On a two-blade folding propeller each blade hangs on an M8 bolt, 40 mm from the rotor's axis, that is screwed into a hub. This part ties the bolts' upper ends together; without it they would stand as cantilevers. It rests on the hub's middle block, 49 mm long and 29 mm wide, and on a steel bush, 11.8 mm across, round each bolt. A spring washer of 24 mm diameter presses up against it round each bush. At 2,700 rpm a blade pulls outward with 1.5 kN, of which half comes through here, and its lift also levers the bolt upward. It spins in spray, so weight counts; 600 a year.

The main load is a straight pull of 0.75 kN between the two bolts, with some bending from the blades' lift. I choose a bar 7 mm thick and 29 mm wide with round ends, in 7075 for its strength. Bare, that alloy would pit in the spray, so the bar is anodised after milling.

Most of the middle isn't needed. A pocket from below, 54 × 24 mm and 5 mm deep, leaves a 2 mm roof and two side walls, 2.5 mm thick and full height, which keep the bar stiff. With the 12 mm hole in the centre about 58 mm² remain, so the pull causes 13 MPa. The pocket ends 27 mm from the axis, 1 mm short of the spring washers, so they and the bushes bear on solid metal.

It is milled from both sides; the pocket's 6.5 mm corners suit a stout cutter. The upper edge is bevelled by 1 mm.

CAD program (build123d, mm):

```python
"""Bridge."""

from build123d import *

UP = (0, 0, 1)
ON = (Align.CENTER, Align.CENTER, Align.MIN)
CLEAR = {2.5: 2.7, 3: 3.4, 4: 4.5, 5: 5.5, 6: 6.6, 8: 8.2}
CORNER_R = 6.5  # inside corners of deep milled outlines
PIVOT_R = 40
ROOT_R = 14.5
BRIDGE_T = 7
BRIDGE_HOLE = 12
BRIDGE_POCKET = (54, 24, 5)


def plain(points, along, d, depth):
    """Drilled holes that start at the points."""
    return [{"at": p, "along": along, "d": d, "depth": depth} for p in points]


def drill(holes):
    """Cuts the holes out of the part that is being built."""
    for hole in holes:
        with Locations(Plane(hole["at"], z_dir=hole["along"])):
            Cylinder(hole["d"] / 2, hole["depth"], align=ON, mode=Mode.SUBTRACT)
            if "tap" in hole:
                Cylinder(hole["tap"] / 2, hole["tap_depth"], align=ON, mode=Mode.SUBTRACT)


BRIDGE_HOLES = plain([(s * PIVOT_R, 0, 0) for s in (-1, 1)], UP, CLEAR[8], BRIDGE_T + 0.5) + plain([(0, 0, 0)], UP, BRIDGE_HOLE, BRIDGE_T + 0.5)

with BuildPart() as bridge:
    with BuildSketch():
        SlotCenterToCenter(2 * PIVOT_R, 2 * ROOT_R)
    extrude(amount=BRIDGE_T)
    chamfer(bridge.edges().group_by(Axis.Z)[-1], 1)
    with BuildSketch():
        RectangleRounded(*BRIDGE_POCKET[:2], CORNER_R)
    extrude(amount=BRIDGE_POCKET[2], mode=Mode.SUBTRACT)
    drill(BRIDGE_HOLES)

result = bridge.part
```
